A 6.5 kg battery pack stands in a tray under a steel strap. Something soft has to fill the gap between them, so that the pack neither rattles nor gets scratched.

Datum is the middle of the pack's top. The strap is 44 mm wide, centred, and runs along the pack's 300 mm length. Its underside is 3.6 mm above the pack. There is one pad near each end, centred 124 mm from the middle. The pack's plugs stand beside the strap, from 29 mm off its centre line.

The pad must stay on the strap when the strap is lifted off to change the pack. It sits inside a closed but sometimes damp body. Two per robot make 100 a year.

EPDM sponge suits a damp body, and a self-adhesive back keeps the pad on the strap when that is lifted.

The sheet is 5 mm thick. In the 3.6 mm gap it is squeezed by 1.4 mm, or 28 percent, so it presses on the pack and still has some spring left to follow small differences in height.

The pad is 40 mm square. That leaves 2 mm of strap visible on each side as a guide for sticking it on, and 9 mm to the plugs. Corners are rounded to 3 mm, so that they are less likely to peel. A laser cuts it from the sheet without a die.

The model, in CadQuery:

```python
"""Battery pad, drawn unsqueezed. The origin is the middle of its underside, 124 mm along the strap from the middle of the pack; the strap lies at z = 5 and the pack's top at z = 1.4."""

import cadquery as cq

PAD = (40, 40, 5)

result = cq.Workplane("XY").box(*PAD, centered=(True, True, False)).edges("|Z").fillet(3)
```
